- As a gripper comes down on a pallet, this finger guides one edge of the middle deck board and then keeps it there. A mirrored finger guards the other edge.
- Datum: pallet top and the board's centre line.
- Board: 145 mm wide, 22 thick. The next board begins 114 mm from the centre line.
- Mount: the outer face of an upright steel web, 75 mm from the centre line. Its lower edge curves away 12 mm above the pallet, and it has holes for M6 at 27 and 53 mm up.
- The screws come from the web's inner side.
- The pallet may lie 10 mm off sideways.
- Side load at the tip: 150 N, to slide a 25 kg pallet on its stack.
- 300 a year.

Bolted flat on the web, a plain plate already has its inner face at 75 mm, which leaves 2.5 beside the board. So the finger is a 6 mm S355 plate with a bent tip.

It goes straight down to 10 mm below the pallet's top, then bends outward by 25 degrees over a 20 mm flat. The tip stands 9.6 mm further out. With the 2.5 mm of play it catches a board 12 mm off, and still passes clear of the next board.

The M6 threads are in the finger, so it needs no nuts. It is 24 mm wide at the board and widens above, where bending grows toward the screws. At 150 N the narrow part sees 150 x 39 / 144 mm³ = 41 MPa. The outline is cut flat, the tip bent, and the threads are made last.

CAD program (build123d, mm):

```python
"""Locating finger. X runs along the board from the web's middle, and Y up, with the pallet's top at -385. Z runs outward from the web's outer face, 75 from the board's centre line."""

import math
from collections import namedtuple
from functools import cache
from build123d import *

LEAD_IN = 0.8  # chamfer at the mouth of a milled seat
DOWEL_FLOAT = 1
PITCH = {3: 0.5, 4: 0.7, 5: 0.8, 6: 1, 8: 1.25, 10: 1.5, 12: 1.75, 16: 2, 20: 2.5}
KEYS = {5: (5, 3, 2.3), 6: (6, 3.5, 2.8), 8: (7, 4, 3.3), 10: (8, 5, 3.3)}  # DIN 6885 by width: height, depth in shaft, depth in hub
DRILL_POINT = 118
Seat = namedtuple("Seat", "on d height mouth", defaults=(None,))  # a milled round: its floor, how high it is cleared, and how high a fit's mouth lies
Flat = namedtuple("Flat", "on length width height")  # a face-milled flat
Holes = namedtuple("Holes", "on at d depth tap thread pitch sink reamed", defaults=(0, 0, 0, None, False))
DowelSlot = namedtuple("DowelSlot", "on d depth")  # milled along its plane's X
Keyseat = namedtuple("Keyseat", "shaft width length middle")  # lies toward +X
Folded = namedtuple("Folded", "thickness radius width legs angles holes")  # holes: leg, along it, across, diameter


def tan(degrees):
    return math.tan(math.radians(degrees))


def face(way, x=0, y=0, z=0):
    """The plane through a point that looks along "+X", "-Y" and so on."""
    normal = [int(way[0] + "1") * (way[1] == axis) for axis in "XYZ"]
    return Plane((x, y, z), x_dir=(0, 1, 0) if way[1] == "X" else (1, 0, 0), z_dir=tuple(normal))


def tapped(on, at, m, thread, pitch=None):
    pitch = pitch or PITCH[m]
    return Holes(on, at, round(m - pitch + 0.01, 1), thread + 3 * pitch, m, thread, pitch)


FOLDED_CORNER = 5
PALLET_TOP = -385


def turned(outline, on=Plane.XY, mode=Mode.ADD):
    """Revolves (diameter, height) points about the plane's normal; a third number rounds that corner."""
    with BuildSketch() as profile:
        Polygon(*[(p[0] / 2, p[1]) for p in outline], align=None)
        for d, z, *radius in outline:
            if radius:
                fillet(profile.vertices().sort_by_distance((d / 2, z))[0], radius[0])
    upright = Plane(on.origin, x_dir=on.x_dir, z_dir=-on.y_dir)
    revolve(upright * profile.sketch, Axis(on.origin, on.z_dir), mode=mode)


def block(length, width, radius, low, high, on=Plane.XY, mode=Mode.ADD, taper=0, edge=0):
    with BuildSketch(on.offset(low)) as outline:
        RectangleRounded(length, width, radius) if radius else Rectangle(length, width)
    raised(outline.sketch, on.z_dir, high - low, mode, taper, edge)


def raised(sketch, way, height, mode=Mode.ADD, taper=0, edge=0):
    """Extrudes a sketch, with draft and a rounded far edge if asked."""
    way, outline = Vector(way), sketch.face()
    with BuildPart() as lump:
        extrude(outline if outline.normal_at().dot(way) > 0 else -outline, height, taper=taper)
        if edge:
            fillet(lump.faces().sort_by(Axis((0, 0, 0), way))[-1].edges(), edge)
    add(lump.part, mode=mode)


def hole_outline(holes):
    steps = [holes.sink] if holes.sink else []
    steps += [(holes.tap, holes.thread)] if holes.tap else []
    outline, top = [(0, 0)], 0
    for d, low in [*steps, (holes.d, holes.depth)]:
        outline += [(d, -top), (d, -low)]
        top = low
    return [*outline, (0, -holes.depth - holes.d / 2 / tan(DRILL_POINT / 2))]


def machined(cuts):
    """Takes seats, flats, slots, holes and keyseats out of the piece."""
    for cut in cuts:
        if isinstance(cut, Seat):
            wall = [(cut.d, cut.height)]
            if cut.mouth:
                wall = [(cut.d, cut.mouth - LEAD_IN), (cut.d + 2 * LEAD_IN + 0.2, cut.mouth + 0.1)]
            turned([(0, 0), (cut.d, 0), *wall, (0, wall[-1][1])], cut.on, Mode.SUBTRACT)
        elif isinstance(cut, Flat):
            block(cut.length, cut.width, 20, 0, cut.height, cut.on, Mode.SUBTRACT)
        elif isinstance(cut, DowelSlot):
            with BuildSketch(cut.on) as slot:
                SlotCenterToCenter(2 * DOWEL_FLOAT, cut.d)
            extrude(slot.sketch, cut.depth, dir=-cut.on.z_dir, mode=Mode.SUBTRACT)
        elif isinstance(cut, Keyseat):
            with BuildSketch(face("+X", cut.shaft / 2 - KEYS[cut.width][1], 0, cut.middle)) as slot:
                SlotOverall(cut.length, cut.width, rotation=90)
            extrude(slot.sketch, KEYS[cut.width][0], mode=Mode.SUBTRACT)
        else:
            with BuildPart() as drill:
                turned(hole_outline(cut))
            add([Location(cut.on) * Pos(*p) * drill.part.solid() for p in cut.at], mode=Mode.SUBTRACT)


def top(z):
    return face("+Z", z=z)


def bend_centre(strip, angle):
    """How far above the underside a bend's axis lies."""
    return strip.radius + strip.thickness if angle > 0 else -strip.radius


def leg(strip, number):
    """The underside of a folded strip where that leg's flat begins."""
    place = Location()
    for length, angle in list(zip(strip.legs, strip.angles))[:number]:
        reach = bend_centre(strip, angle)
        place = place * Pos(length, 0, reach) * Rot(0, -angle, 0) * Pos(0, 0, -reach)
    return Plane(place)


def folded(strip, drilled=()):
    with BuildPart() as piece:
        for number, length in enumerate(strip.legs):
            flat = leg(strip, number)
            with BuildSketch(flat):
                Rectangle(length, strip.width, align=(Align.MIN, Align.CENTER))
                if number in (0, len(strip.angles)):
                    fillet(vertices().group_by(Axis.X)[bool(number)], FOLDED_CORNER)
                for on, along, across, d in strip.holes:
                    if on == number:
                        with Locations((along, across)):
                            Circle(d / 2, mode=Mode.SUBTRACT)
            extrude(amount=strip.thickness)
            if number < len(strip.angles):
                with BuildSketch(Plane(flat.from_local_coords((length, 0, strip.thickness / 2)), flat.y_dir, flat.x_dir)):
                    Rectangle(strip.width, strip.thickness)
                angle = strip.angles[number]
                revolve(axis=Axis(flat.from_local_coords((length, 0, bend_centre(strip, angle))), (0, -angle, 0)), revolution_arc=abs(angle))
        machined(drilled)
    return piece.part


FINGER_SCREWS = ((-80, -332), (-80, -358))
FINGER_T, FINGER_X, FINGER_KNEE = 6, -77, PALLET_TOP - 10
FINGER_TIP = Folded(FINGER_T, FINGER_T, 24, (10, 20), (25,), [])  # bent outward, it finds a pallet that lies 10 off


def locating_finger_outline(tip):
    """The two fingers straddle the pallet's middle board with 2.5 a side, and keep it there while the jaws close and the arm swings."""
    back, front = (FINGER_X + s * FINGER_TIP.width / 2 for s in (-1, 1))
    with BuildSketch() as outline:
        Polygon((back, -322), (back, tip), (front, tip), (front, PALLET_TOP + 6), (-34, PALLET_TOP + 6), (-34, PALLET_TOP + 14), (-72, -322), align=None)
        fillet([v for v in outline.vertices() if v.Y > PALLET_TOP], 3)
        fillet(outline.vertices().group_by(Axis.Y)[0], FOLDED_CORNER)
    return outline.sketch


LOCATING_FINGER_HOLES = [tapped(top(FINGER_T), FINGER_SCREWS, 6, FINGER_T + 3)]


def locating_finger(hand):
    tip = folded(FINGER_TIP._replace(angles=(hand * FINGER_TIP.angles[0],)))
    with BuildPart() as piece:
        extrude(locating_finger_outline(FINGER_KNEE), FINGER_T)
        add(Pos(FINGER_X, FINGER_KNEE + FINGER_TIP.legs[0]) * Rot(0, 0, -90) * tip)
        machined(LOCATING_FINGER_HOLES)
    return piece.part


@cache
def make_locating_finger():
    return locating_finger(1)


result = make_locating_finger()
```
